The cables of a robot arm arrive in an outside conduit. This part holds the conduit's end on the outer link and presents the user's connections through a slot in the plastic cover.

Datum: elbow axis, x forward; height 0 at the fixing screws.

- Casting: upright face at x = −60, M4 threads at y = ±11.
- Cover, inside: flat at 145.5 for x over 48, falling rearward at 27°. Its back steps in about 4 mm at a height of 60 to 65.
- Slot: 45 mm wide, widening to 70 round the connections.
- Cover screws, M4: y = ±32, at x = −18 on the slope and at x = 99 on the flat. The front pair goes on into a stay below.
- To carry: conduit gland M25 on the slope, two air unions M12, signal socket M16, push button M12.
- Conduit pull 10 N, any direction. Must be earthed.

One strip of 2 mm DC01 with four bends can follow the cover from the casting's face up to the connections, and serves as bracket and panel at once.

Up the back it is 42 mm wide, to stand in the 45 mm slot. A small jog follows the cover's step. On the slope it flares to 78 mm, which closes the 70 mm opening from below and reaches the cover screws at ±32.

The gland sits on the 27° slope, so the conduit leaves leaning back. The air unions, signal socket and button lie on the flat top, within reach from above. The rear cover screws find self-clinching nuts; the front pair passes through to the stay. The holes for these nuts lie 7 mm from the sheet's edge. M4 nuts need about 6.9 mm, or the edge bulges and grips them less; a wide part of 76 mm would leave only 6 mm.

Without the stay's help, 10 N at the gland, which lies 116 mm above the screw row and 52 mm ahead of it, has a lever of up to 127 mm. It bends the screw row with 10 × 127 / 22 = 58 MPa, which is harmless.

An earth stud sits on the back, with the sheet round it masked from the powder coating.

The model, in CadQuery:

```python
"""Conduit bracket. z counts from the robot's mounting face; the fixing screws, the brief's height 0, lie at z = 294."""

import math
import cadquery as cq

CLEAR = {3: 3.4, 4: 4.5, 5: 5.5, 6: 6.6, 10: 11}
SHEET, BEND = 2, 2  # folded steel: thickness, inside radius
CLINCH_HOLE = 5.4


def ring_of(circle, count, start=0):
    """Points on a bolt circle."""
    return [(circle / 2 * math.cos(a), circle / 2 * math.sin(a)) for a in (math.radians(start + k * 360 / count) for k in range(count))]


AIR_HOLE = 12.2
USER_HOLE = 16.2
BUTTON_HOLE = 12.2


class GLAND:
    thread = 25
    arm_x = -10


class COVER:
    top = 442
    flat = (48, 120)
    slope = 27
    wall = 2.5


class LUG:
    face = -60
    screws = [(-11, 294), (11, 294)]


BRACKET_EARTH = (10, 335)


class BRACKET:
    width = 42
    wide = 78  # leaves the clinch nuts 7 to the edge
    foot = 284
    jog = (351, 363)
    upper_x = -53
    end = 121
    flare = (-40, -26)


COVER_SCREW_Y, COVER_SCREW_REAR, COVER_SCREW_FRONT = 32, -18, 99
ARM_AIR, ARM_USER, ARM_BUTTON = [(61, -11), (61, 11)], (82, 0), (106, 0)


def slope_plane(x, below=0.0):
    """The cover's rear slope at x, or a plane that far under it."""
    a = math.radians(COVER.slope)
    z = COVER.top - (COVER.flat[0] - x) * math.tan(a)
    origin = (x + below * math.sin(a), 0, z - below * math.cos(a))
    return cq.Plane(origin=origin, xDir=(math.cos(a), 0, math.sin(a)), normal=(-math.sin(a), 0, math.cos(a)))


CENTRE = [(0, 0)]


def holes(points, d, z0, z1, plane="XY"):
    """Cylinders between two heights over a plane."""
    return cq.Workplane(plane).workplane(offset=min(z0, z1)).pushPoints(points).circle(d / 2).extrude(abs(z1 - z0))


def folded_strip(middle_line, width):
    """Strip folded along the corners of its middle line, given in x and z."""
    angles = [math.atan2(q[1] - p[1], q[0] - p[0]) for p, q in zip(middle_line, middle_line[1:])]
    left, right, inner, outer = [], [], [], []
    for (x, z), a, c in zip(middle_line, angles[:1] + angles, angles + angles[-1:]):
        mean, reach = (a + c) / 2, SHEET / 2 / math.cos((c - a) / 2)
        dx, dz = -reach * math.sin(mean), reach * math.cos(mean)
        left.append((x + dx, z + dz))
        right.append((x - dx, z - dz))
        inner.append(left[-1] if c > a else right[-1])
        outer.append(right[-1] if c > a else left[-1])

    def along(corners):
        return lambda e: any(math.hypot(e.Center().x - x, e.Center().z - z) < 0.01 for x, z in corners[1:-1])

    return (
        cq.Workplane("XZ")
        .polyline(left + right[::-1])
        .close()
        .extrude(width / 2, both=True)
        .edges("|Y")
        .filter(along(inner))
        .fillet(BEND)
        .edges("|Y")
        .filter(along(outer))
        .fillet(BEND + SHEET)
    )


def drafted(height, angle):
    return height * math.tan(math.radians(angle))


def bracket_line():
    """Middle line of the conduit bracket: up the arm's back, then under the cover's slope and crown."""
    b, below = BRACKET, COVER.wall + SHEET / 2
    ridge = (COVER.flat[0] + drafted(below, COVER.slope / 2), COVER.top - below)
    back = LUG.face - SHEET / 2
    return [(back, b.foot), (back, b.jog[0]), (b.upper_x, b.jog[1]), (b.upper_x, ridge[1] - drafted(ridge[0] - b.upper_x, COVER.slope)), ridge, (b.end, ridge[1])]


b, top = BRACKET, COVER.top - COVER.wall
flare = (b.flare[1] - b.flare[0]) / math.cos(math.radians(COVER.slope))
bracket = folded_strip(bracket_line(), b.wide)
for side in (-1, 1):  # narrow down the back
    bracket = bracket.cut(
        cq.Workplane(slope_plane(b.flare[0]))
        .polyline([(-150, side * b.width / 2), (0, side * b.width / 2), (flare, side * b.wide / 2), (-150, side * b.wide / 2)])
        .close()
        .extrude(150, both=True)
    )
bracket = (
    bracket
    .cut(holes(LUG.screws, CLEAR[4], LUG.face, LUG.face - SHEET, "YZ"))
    .cut(holes([BRACKET_EARTH], 4, LUG.face, LUG.face - SHEET, "YZ"))  # the sheet round the earth stud is masked for coating
    .cut(holes(CENTRE, GLAND.thread + 0.4, 0, -SHEET, slope_plane(GLAND.arm_x, COVER.wall)))
    .cut(holes(ring_of(2 * COVER_SCREW_Y, 2, 90), CLINCH_HOLE, 0, -SHEET, slope_plane(COVER_SCREW_REAR, COVER.wall)))
    .cut(holes([(COVER_SCREW_FRONT, side * COVER_SCREW_Y) for side in (-1, 1)], 5, top, top - SHEET))
    .cut(holes(ARM_AIR, AIR_HOLE, top, top - SHEET))
    .cut(holes([ARM_USER], USER_HOLE, top, top - SHEET))
    .cut(holes([ARM_BUTTON], BUTTON_HOLE, top, top - SHEET))
)

result = bracket
```
